One of two stub shafts on which the upper half of a dental articulator hinges and slides. Distances are in millimetres outward from the instrument's midplane.

- It is held in a reamed 8.00 bore that runs across the upper member and ends at 28.5. The opposite shaft shares this bore beyond the midplane. An M4 set screw bears on the shaft at 18.5.
- It must slide in that bore during assembly, so that a collar's end play can be set to 0.05.
- The collar turns on it: bore 6.00, length 10.8, back face at 41.45.
- A spring plunger 5 across bears on it at 55, square to its axis.
- Worst load: 250 N, taken as wholly at the plunger, when the opened member is forced against its stop.
- Damp plaster dust; no paint on running faces.
- 8,000 a year.

The shaft has to run true in two close bores and stay bright in damp plaster, so it is stainless 303, turned, then ground on both diameters in line and passivated.

The body is 7.96 mm across and starts 12 mm from the midplane. That leaves 24 mm between the two shafts for setting, and 16.5 mm of each in the bore. At 41.45 mm it steps down to a 5.96 mm journal, and the shoulder backs the collar. Both fits have 0.04 mm of clearance.

The step is the weakest section: 250 N acting 13.55 mm outside it gives 3,390 N mm, or about 163 MPa on the journal. At the bore's mouth the thicker body sees about 134 MPa. Both stay under the yield of annealed 303, at roughly 240 MPa.

The journal runs on to 68.5 mm, past the plunger, and ends in a 1.6 mm radius. A 0.5 mm chamfer leads the inner end into the bore.

The model, in OpenSCAD:

```openscad
// Shaft. Its inner end is on z = 0, which lies 12 mm from the midplane, and z runs outward.

$fn = 96;

FIT = 0.04;
RIM_Y = 48.5;
SHAFT_D = 8;
JOURNAL_D = 6;
SHAFT_Y = 12;
SHAFT_TIP_Y = 68.5;
COLLAR_LENGTH = 7;
SIDE_PLAY = 0.05;  // each shaft slides in its bore, and is set to this by feeler gauge and clamped
SHOULDER_Y = RIM_Y - SIDE_PLAY - COLLAR_LENGTH;
CHAMFER = 0.5;
TIP_FILLET = 1.6;

module shaft() {
    shaft_r = (SHAFT_D - FIT) / 2;
    journal_r = (JOURNAL_D - FIT) / 2;
    shoulder = SHOULDER_Y - SHAFT_Y;
    tip = SHAFT_TIP_Y - SHAFT_Y;

    rotate_extrude()
        polygon([
            [0, 0],
            [shaft_r - CHAMFER, 0],
            [shaft_r, CHAMFER],
            [shaft_r, shoulder],
            [journal_r, shoulder],
            for (a = [0 : 360 / $fn : 90])
                [journal_r - TIP_FILLET * (1 - cos(a)), tip - TIP_FILLET * (1 - sin(a))],
            [0, tip]
        ]);
}

shaft();
```
